Housing of a pneumatic gripper, 3,000 a year. Datum: centre of the rear face; x along finger travel, y across the thickness, z forward.

- A 16 mm piston strokes 3.3 mm along z; its bumper lands at z 27. Its 8 mm rod needs guiding and an 8 x 11 mm U-cup, fitted from the rear.
- A sealed rear cap sits behind a 17 x 1 mm circlip, which starts where a 17 h9 spigot 2 mm long ends.
- Two levers, hubs 8.4 mm long, turn on 3 mm shafts along y at x ±10, z 40.
- Guide at z 45: M2.5 screws (±13.5, ±8.8), 2.5 mm dowels (0, ±8).
- Bracket threads M4: rear (11, 7.5), (-11, -7.5); broad faces x ±12; left side y ±8. Rear 3 mm dowel (11, -6.5).
- Two M5 ports, right side; 4 mm round switches.

Proof pressure 1.05 MPa; thickness at most 27 mm.

Round switches need undercut grooves along the body, so I extrude the section in 6063-T6, 31 x 24 mm, with two 4.2 mm grooves behind 3.6 mm necks in each broad face. Each piece is sawn to 45 mm, then bored and milled.

The piston runs directly in the honed, hard anodised bore. Bores are cut 0.03 mm over size, because the coat closes them by that much. The shaft and dowel holes are cut to their finished sizes, so they must be plugged while the body is anodised. Beside a groove the cylinder wall is 1.4 mm, which sees 1.05 x 8/1.4 = 6 MPa at proof pressure.

A 20 degree cone from the 17 mm recess to the bore leads the seals in. The U-cup's groove lies behind a 10.2 mm lip with a sloped mouth, so the seal can be pushed in from the rear. Ahead of it, 3 mm of 8 mm bore guides the rod.

The lever slot is 8.6 mm wide, 12 mm deep and open at both sides, so the levers slide in sideways. An M2.5 set screw from the front locks each shaft.

The part in CadQuery (millimetres):

```python
"""Body."""

from math import radians, tan
import cadquery as cq

LENGTH = 53  # rear face to guide face
THICKNESS = 24
GUIDE_T = 8
BODY_W = 31
BODY_L = LENGTH - GUIDE_T
THREADS = {1.6: (0.35, 1.25), 2.5: (0.45, 2.05), 3: (0.5, 2.5), 4: (0.7, 3.3), 5: (0.8, 4.2)}
DRILL_POINT = 118
MOUTH = 0.2  # chamfer at tapped holes
EDGE = 0.3  # lead-in at the recess, the lever slot, and the shaft and dowel holes
PROFILE_R = 0.4
SWITCH_X = 6  # grooves for 4 mm round magnetic switches
SWITCH_D = 4.2
SWITCH_SUNK = 2.2
SWITCH_NECK = 3.6
RIM_CHAMFER = 0.2  # round the front face
ANODISE = 0.03  # the hard coat's thickness: it closes a bore by as much, so the bores below are cut that much over their finished sizes
BORE_D = 16  # H8, honed
BORE_L = 27
RECESS_D = 17  # H9, a centring recess for a 17 h9 spigot, 2 deep
RECESS_L = 3.5
BORE_LEAD = 1.4  # a 20 degree cone from recess to bore leads both seals in (ISO 3601-2), and seats the rear cap
CLIP_Z = 2
CLIP_GROOVE_D, CLIP_GROOVE_W = 17.8, 1.1  # for a DIN 472 17 x 1 ring
ROD_BORE_D = 8  # H7
ROD_SEAL_Z, ROD_SEAL_D = 28, 11
ROD_LIP_D, ROD_LIP_MOUTH_D, ROD_LIP_ANGLE = 10.2, 11.1, 30  # the rod seal is pushed straight in, and springs out behind this low lip
SEAL_GROOVE_W = 2  # the rod seal's groove
SLOT_W = 8.6  # lever slot, open to both narrow sides
SLOT_DEPTH = 12
SHAFT_X = 10
SHAFT_Z = 40
SHAFT_HOLE_D = 3
SET_SCREW_M = 2.5
SET_SCREW_Y = 6.8
SET_SCREW_TAP, SET_SCREW_DRILL = 5, 6
MOUNT_M = 4  # the machine's M4 bolts, on four faces
BROAD_X, BROAD_Z, BROAD_TAP = 12, 24.5, 8
SIDE_Y, SIDE_Z, SIDE_TAP, SIDE_DRILL = 8, 31, 4.5, 5.7
REAR_HOLES = [(11, 7.5), (-11, -7.5)]
REAR_TAP, REAR_DRILL = 8, 10
REAR_PIN, REAR_PIN_D, REAR_PIN_L, REAR_PIN_DRILL = (11, -6.5), 3, 3, 3.5  # for a 3 mm dowel
PORT_M = 5  # M5 x 0.8 air ports
PORTS = {"close": (6.5, 19), "open": (-6.5, 7.5)}  # y, z
PORT_TAP, PORT_DRILL = 5, 6.3
PASSAGE_D, PASSAGE_SHIFT, PASSAGE_L = 1.2, 0.9, 11  # off the port's axis, to clear seals and grooves
PASSAGES = [(y - PASSAGE_SHIFT * y / abs(y), z + PASSAGE_SHIFT) for y, z in PORTS.values()]
SCREW_M = 2.5
SCREW_X, SCREW_Y = 13.5, 8.8
SCREW_TAP, SCREW_DRILL = 6.5, 7.5
SCREW_PLACES = [(sx * SCREW_X, sy * SCREW_Y) for sx, sy in ((-1, 1), (1, 1), (1, -1), (-1, -1))]
DOWEL_D = 2.5
DOWEL_PLACES = [(0, 8), (0, -8)]
DOWEL_REAM, DOWEL_DRILL = 4, 4.6
DOWEL_PRESS_D = DOWEL_D - 0.02


def drilled(d, depth, seat_d=0, seat_depth=0, point=True, mouth=MOUTH):
    """The room of a hole from z = 0 downward: drilled d, opened to seat_d by tap or reamer, its mouth chamfered."""
    r, seat = d / 2, max(seat_d, d) / 2
    tip = r / tan(radians(DRILL_POINT / 2)) if point else 0
    step = [(seat, -seat_depth), (r, -seat_depth)] if seat > r else []
    rim = [(seat + mouth, 0), (seat, -mouth)] if mouth else [(seat, 0)]
    room = (
        cq.Workplane("XZ")
        .polyline([(0, 0), *rim, *step, (r, -depth), (0, -depth - tip)])
        .close()
        .revolve(360, (0, 0, 0), (0, 1, 0))
    )
    return room.solids().val()


def tapped(m, tap_depth, drill_depth, **how):
    """The room of a blind metric thread."""
    return drilled(THREADS[m][1], drill_depth, m, tap_depth, **how)


def cut_holes(body, room, normal, points):
    """The body with the room of a hole cut at each point of a face."""
    for point in points:
        body = body.cut(room.moved(cq.Plane(origin=point, normal=normal).location))
    return body


def pilot(d):
    """The drill that goes before a reamer."""
    return round(d - 0.2, 1)


def bored(d):
    """The size to which a bore of the body is cut, so that it is d once anodised."""
    return round(d + ANODISE, 3)


def body_profile():
    """The extruded section, with two switch grooves in each broad face."""
    return (
        cq.Sketch()
        .rect(BODY_W, THICKNESS)
        .rarray(2 * SWITCH_X, THICKNESS - 2 * SWITCH_SUNK, 2, 2)
        .circle(SWITCH_D / 2, mode="s")
        .reset()
        .rarray(2 * SWITCH_X, THICKNESS - SWITCH_SUNK, 2, 2)
        .rect(SWITCH_NECK, SWITCH_SUNK, mode="s")
        .reset()
        .vertices(">Y or <Y")
        .fillet(PROFILE_R)
        .reset()
    )


broad = tapped(MOUNT_M, BROAD_TAP, THICKNESS / 2, point=False)
side = tapped(MOUNT_M, SIDE_TAP, SIDE_DRILL)
rear = tapped(MOUNT_M, REAR_TAP, REAR_DRILL)
rear_pin = drilled(pilot(REAR_PIN_D), REAR_PIN_DRILL, REAR_PIN_D, REAR_PIN_L, point=False, mouth=EDGE)
port = tapped(PORT_M, PORT_TAP, PORT_DRILL, point=False)
passage = drilled(PASSAGE_D, PASSAGE_L, mouth=0)
shaft = drilled(SHAFT_HOLE_D, THICKNESS / 2, point=False, mouth=EDGE)
screw = tapped(SCREW_M, SCREW_TAP, SCREW_DRILL)
set_screw = tapped(SET_SCREW_M, SET_SCREW_TAP, SET_SCREW_DRILL)
dowel = drilled(pilot(DOWEL_D), DOWEL_DRILL, DOWEL_PRESS_D, DOWEL_REAM, mouth=EDGE)

body = (
    cq.Workplane("XY")
    .rect(BODY_W, THICKNESS)
    .extrude(BODY_L)
    .edges("|Z")
    .fillet(PROFILE_R)
    .faces(">Z")
    .edges()
    .chamfer(RIM_CHAMFER)
    .intersect(cq.Workplane("XY").placeSketch(body_profile()).extrude(BODY_L))
)

# cylinder, bored from the rear
recess, bore, guide = (bored(d) / 2 for d in (RECESS_D, BORE_D, ROD_BORE_D))
lip, ramp = ROD_LIP_D / 2, (ROD_LIP_MOUTH_D - ROD_LIP_D) / 2
cylinder = (
    cq.Workplane("XZ")
    .polyline([
        (0, 0), (recess + EDGE, 0), (recess, EDGE), (recess, RECESS_L), (bore, RECESS_L + BORE_LEAD), (bore, BORE_L),
        (lip + ramp, BORE_L), (lip, BORE_L + ramp / tan(radians(ROD_LIP_ANGLE))), (lip, ROD_SEAL_Z),
        (guide, ROD_SEAL_Z), (guide, BODY_L - SLOT_DEPTH), (0, BODY_L - SLOT_DEPTH),
    ])
    .close()
    .revolve(360, (0, 0, 0), (0, 1, 0))
)
clip_groove = cq.Workplane("XY", origin=(0, 0, CLIP_Z)).circle(bored(CLIP_GROOVE_D) / 2).extrude(CLIP_GROOVE_W)
seal_groove = cq.Workplane("XY", origin=(0, 0, ROD_SEAL_Z)).circle(bored(ROD_SEAL_D) / 2).extrude(SEAL_GROOVE_W)
body = body.cut(cylinder).cut(clip_groove).cut(seal_groove)

# lever slot, with a lead-in along both flanks
slot = (
    cq.Workplane("YZ")
    .polyline([
        (-SLOT_W / 2, BODY_L - SLOT_DEPTH), (SLOT_W / 2, BODY_L - SLOT_DEPTH),
        (SLOT_W / 2, BODY_L - EDGE), (SLOT_W / 2 + EDGE, BODY_L),
        (-SLOT_W / 2 - EDGE, BODY_L), (-SLOT_W / 2, BODY_L - EDGE),
    ])
    .close()
    .extrude(BODY_W / 2, both=True)
)
body = body.cut(slot)

# broad faces: mounting threads and lever shafts
for sy in (1, -1):
    y = sy * THICKNESS / 2
    body = cut_holes(body, broad, (0, sy, 0), [(sx * BROAD_X, y, BROAD_Z) for sx in (1, -1)])
    body = cut_holes(body, shaft, (0, sy, 0), [(sx * SHAFT_X, y, SHAFT_Z) for sx in (1, -1)])

# left side: mounting threads
body = cut_holes(body, side, (-1, 0, 0), [(-BODY_W / 2, sy * SIDE_Y, SIDE_Z) for sy in (1, -1)])

# right side: ports, and their drillings into the cylinder
body = cut_holes(body, port, (1, 0, 0), [(BODY_W / 2, y, z) for y, z in PORTS.values()])
body = cut_holes(body, passage, (1, 0, 0), [(BODY_W / 2, y, z) for y, z in PASSAGES])

# rear face: mounting threads and dowel hole
body = cut_holes(body, rear, (0, 0, -1), [(x, y, 0) for x, y in REAR_HOLES])
body = cut_holes(body, rear_pin, (0, 0, -1), [(*REAR_PIN, 0)])

# front face: guide screws, set screws and dowels
body = cut_holes(body, screw, (0, 0, 1), [(x, y, BODY_L) for x, y in SCREW_PLACES])
body = cut_holes(body, set_screw, (0, 0, 1), [(sx * SHAFT_X, SET_SCREW_Y, BODY_L) for sx in (1, -1)])
body = cut_holes(body, dowel, (0, 0, 1), [(x, y, BODY_L) for x, y in DOWEL_PLACES])

result = body
```
